- Holds a NEMA 17 stepper on the end of a machine axis. Datum: the motor's shaft.
- Motor face: 42.3 mm square, four M3 threads 4.5 mm deep on a 31 mm square, pilot 22 mm across and 2 mm high.
- It mounts on the flat face of a 20 mm wide slotted member, whose centre line passes 30 mm from the shaft. The slot takes M5 nuts anywhere along it.
- The motor is outside, and its lead screw runs inward past the member's edge.
- Thrust along the shaft: 20 N when cutting, 135 N at stall, both ways. The motor should move by well under 0.05 mm in a cut.
- 10,000 a year.

A flat plate does this job, and at 10,000 a year it can be pierced and blanked in a press. I choose 5052-H32, tumbled and anodised.

Thickness comes from the thrust. When the screw pushes the motor outward, the plate bends about its M5 screws, 30 mm from the shaft. At 3.04 mm thick and 42.3 mm wide, FL³/3EI gives 0.026 mm for 20 N; a 2 mm plate would give 0.09 mm. At stall, the section through the two M5 holes sees 135 x 30/48 = 84 MPa, less than half this alloy's yield.

The 22.3 mm hole centres the pilot, and the four M3 holes are 3.4 mm. Their screws' heads face the frame, and the nearest pair clears the member's edge by 1.6 mm. The two 5.5 mm holes are 24 mm apart along the slot. The corners have 4 mm radii.

The part in OpenSCAD (millimetres):

```openscad
// Motor plate.

$fn = 96;

PROFILE = 20;
M5_CLEAR = 5.5;
M3_CLEAR = 3.4;
AXIS_H = 20;  // from the member's edge to the motor's shaft
MOTOR_W = 42.3;
MOTOR_HOLES = 31;
MOTOR_PILOT = 22;
PLATE_T = 3.04;
PLATE_HOLES = 24;
PLATE_EDGE = 8;
PLATE_R = 4;
PLATE_REACH = AXIS_H + PROFILE / 2;
SIDES = [-1, 1];

module outline() {
    length = MOTOR_W / 2 + PLATE_REACH + PLATE_EDGE;
    offset(r = PLATE_R)
        offset(delta = -PLATE_R)
            translate([-MOTOR_W / 2, MOTOR_W / 2 - length])
                square([MOTOR_W, length]);
}

module punches() {
    circle(d = MOTOR_PILOT + 0.3);
    for (sy = SIDES, sx = SIDES)
        translate([sx * MOTOR_HOLES / 2, sy * MOTOR_HOLES / 2])
            circle(d = M3_CLEAR);
    for (s = SIDES)
        translate([s * PLATE_HOLES / 2, -PLATE_REACH])
            circle(d = M5_CLEAR);
}

linear_extrude(height = PLATE_T)
    difference() {
        outline();
        punches();
    }
```
